A hollow piston moves a lathe's draw tube 15 mm to and fro while all of it spins at 7,000 rpm, and bar stock passes through a 46 mm clear bore. Measured from its rear end, a steel bore of 55 mm guides it from z = 49 to 150.5, with O-rings at 72 and 118. A 125 mm chamber runs from there to an aluminium floor at z = 178.5, followed by a 65 mm bore up to 207.5, with an O-ring at 188.5. These are the places with the piston fully back. The mouths of the 55 and 65 mm bores are chamfered by 1.5 and 5 mm. Two 10 mm pins at radius 47 mm keep it from turning. The draw tube has M55 x 2 over 30 mm and a 50 mm pilot; a ring with M52 x 1.5 screws on behind. Between that ring and the 55 mm bore sits a fixed retainer, which spins along but doesn't slide: its rear face is at z = 32, and its 53 mm bore surrounds the piston from z = 36 to 48.6. Oil at 4 MPa gives 39 kN forward and 35 kN back. Make 3,000 a year.

The chamber is 28 mm long and the stroke 15 mm, so 13 mm remains for the disc. Disc and tubes are one 42CrMo4 forging; bar would start at 20 kg for about 2 kg of part. The sealing lands are hardened and ground.

The highest stress is where the disc meets the tubes, an estimated 170 MPa. Fillets of 4 mm in front and 1.2 mm behind ease it. Both are smaller than the bores' chamfers, so the hub lands flat.

The 80 mm hub stands 1 mm proud on each side, which lets oil reach the whole face at a stop. In front it meets the aluminium on a ring from 75 to 80 mm, and 39 kN on 609 mm² is 64 MPa.

The rear tube is 54.95 mm outside, a wall of 4.5 mm. The front tube is 64.9 mm and keeps 4.7 mm at the thread relief. Each pin hole has its own O-ring groove.

The model, in OpenSCAD:

```openscad
// Piston.

$fn = 192;
eps = 0.01;

RUN = 0.05;  // play of a sliding or piloting fit
BREAK = 0.3;
CHAMFER = 0.5;
LEAD_ALONG = 1.8;  // 20 degree lead-in where an O-ring enters
LEAD_ACROSS = 0.65;
// O-ring cord: groove's depth and width
GLAND_DEPTH = [[1, 0.8], [1.5, 1.2], [2, 1.6], [2.5, 2.1], [3, 2.5], [3.5, 2.9]];
GLAND_WIDTH = [[1, 1.4], [1.5, 2], [2, 2.7], [2.5, 3.2], [3, 3.7], [3.5, 4.3]];
DRAW_THREAD = [55, 2];  // for the draw tube
TAIL_THREAD = [52, 1.5];  // for a stroke-sensing ring
RING_T = 10;
LIP_T = 4;
BEARING_W = 10;
WEB = 35;
SLEEVE_L = WEB + 2 * BEARING_W;
COVER_FLANGE = 4;
CYLINDER_D = 125;
TUBE_D = 55;
SHAFT_NOSE = 5;
COLLAR_L = 1.5;
FLANGE_T = 20;
SLINGER_L = 10;
SPIGOT_L = 10;
PIN_D = 10;
PIN_R = 47;
PIN_PLAY = 0.15;
PIN_CORD = 1.5;
BORE = 46;
TAIL_D = 50;
TAIL_OUT = 36;
// a ring on the thread's shoulder stays 1 clear of the retainer at full stroke
TAIL_PLAIN = 3;
TAIL_THREAD_L = 10;
TAIL_RELIEF_D = 49.7;
TAIL_RELIEF_W = 3;
TAIL_L = 50;
STROKE = 15;
PISTON_T = 13;
PISTON_PLAY = 0.15;
PISTON_CORD = 3.5;
HUB_D = 80;  // the hub is the stop, and lets oil reach the whole face
HUB = 1;
ROD_D = 65;
ROD_PLAY = 0.1;
TUBE_ROOT_R = 1.2;
ROD_ROOT_R = 4;
// draw tube M55 x 2 with its 50 H8 pilot
DRAW_THREAD_L = 30;
DRAW_RELIEF_D = 55.5;
DRAW_RELIEF_W = 4;
DRAW_PILOT_D = 50;
DRAW_PILOT_L = 10;
FLOOR_T = 25;
MOUNT_L = 4;
HOUSING_AT = RING_T;
SLEEVE_AT = HOUSING_AT + LIP_T + COVER_FLANGE;
SHAFT_AT = SLEEVE_AT - SHAFT_NOSE;
COLLAR_Z = SHAFT_NOSE + SLEEVE_L;
SLINGER_Z = COLLAR_Z + COLLAR_L;
FLANGE_Z = SLINGER_Z + SLINGER_L;
JOINT_Z = FLANGE_Z + FLANGE_T;
SHAFT_L = JOINT_Z + SPIGOT_L;
BODY_AT = SHAFT_AT + JOINT_Z;
CHAMBER_L = SPIGOT_L + PISTON_T + STROKE;
BODY_L = CHAMBER_L + FLOOR_T + MOUNT_L;
DISC_Z = TAIL_OUT + SHAFT_AT + SHAFT_L;
PISTON_L = TAIL_OUT + BODY_AT + BODY_L;

DRAW_Z = PISTON_L - DRAW_THREAD_L - DRAW_RELIEF_W;
DISC_END = DISC_Z + PISTON_T;
DISC_MIDDLE = DISC_Z + PISTON_T / 2;
TUBE_R = (TUBE_D - RUN) / 2;
ROD_R = (ROD_D - ROD_PLAY) / 2;
DISC_R = (CYLINDER_D - PISTON_PLAY) / 2;

function arc(center, r, from, to, steps = 24) =
    [for (i = [0:steps])
        let (a = from + (to - from) * i / steps)
        center + r * [cos(a), sin(a)]];

// Both sides of the turned piece as [radius, z] from rear to front.
PISTON_OUTSIDE = concat(
    [
        [TAIL_D / 2 - BREAK, 0],
        [TAIL_D / 2, BREAK],
        [TAIL_D / 2, TAIL_PLAIN],
        [TAIL_THREAD[0] / 2, TAIL_PLAIN + 1],
        [TAIL_THREAD[0] / 2, TAIL_L],
        [TUBE_R - LEAD_ACROSS, TAIL_L],
        [TUBE_R, TAIL_L + LEAD_ALONG]
    ],
    arc([TUBE_R + TUBE_ROOT_R, DISC_Z - TUBE_ROOT_R], TUBE_ROOT_R, 180, 90),
    [
        [HUB_D / 2, DISC_Z],
        [HUB_D / 2 + HUB, DISC_Z + HUB],
        [DISC_R - CHAMFER, DISC_Z + HUB],
        [DISC_R, DISC_Z + HUB + CHAMFER],
        [DISC_R, DISC_END - HUB - CHAMFER],
        [DISC_R - CHAMFER, DISC_END - HUB],
        [HUB_D / 2 + HUB, DISC_END - HUB],
        [HUB_D / 2, DISC_END]
    ],
    arc([ROD_R + ROD_ROOT_R, DISC_END + ROD_ROOT_R], ROD_ROOT_R, 270, 180),
    [
        [ROD_R, PISTON_L - LEAD_ALONG],
        [ROD_R - LEAD_ACROSS, PISTON_L]
    ]
);
PISTON_INSIDE = [
    [BORE / 2 + CHAMFER, 0],
    [BORE / 2, CHAMFER],
    [BORE / 2, DRAW_Z - DRAW_PILOT_L],
    [DRAW_PILOT_D / 2, DRAW_Z - DRAW_PILOT_L],
    [DRAW_PILOT_D / 2, DRAW_Z - CHAMFER],
    [DRAW_PILOT_D / 2 + CHAMFER, DRAW_Z],
    [DRAW_THREAD[0] / 2, DRAW_Z],
    [DRAW_THREAD[0] / 2, PISTON_L - BREAK],
    [DRAW_THREAD[0] / 2 + BREAK, PISTON_L]
];

module outer_groove(root, z, width) {
    translate([root / 2, z]) square([root, width]);
}

module inner_groove(root, z, width) {
    translate([0, z]) square([root / 2, width]);
}

// The profile that is turned about z.
module half_section() {
    gland_w = lookup(PISTON_CORD, GLAND_WIDTH);
    difference() {
        polygon(concat(
            PISTON_OUTSIDE,
            [for (i = [len(PISTON_INSIDE) - 1:-1:0]) PISTON_INSIDE[i]]
        ));
        outer_groove(CYLINDER_D - 2 * lookup(PISTON_CORD, GLAND_DEPTH), DISC_MIDDLE - gland_w / 2, gland_w);
        outer_groove(TAIL_RELIEF_D, TAIL_PLAIN + TAIL_THREAD_L, TAIL_RELIEF_W);
        inner_groove(DRAW_RELIEF_D, DRAW_Z, DRAW_RELIEF_W);
    }
}

// Guide pin's hole with its O-ring gland.
module pin_hole() {
    translate([0, 0, DISC_Z - eps])
        cylinder(d = PIN_D + PIN_PLAY, h = PISTON_T + 2 * eps);
    translate([0, 0, DISC_MIDDLE])
        cylinder(
            d = PIN_D + 2 * lookup(PIN_CORD, GLAND_DEPTH),
            h = lookup(PIN_CORD, GLAND_WIDTH),
            center = true
        );
}

difference() {
    rotate_extrude() half_section();
    for (a = [0, 180])
        rotate([0, 0, a]) translate([PIN_R, 0, 0]) pin_hole();
}
```
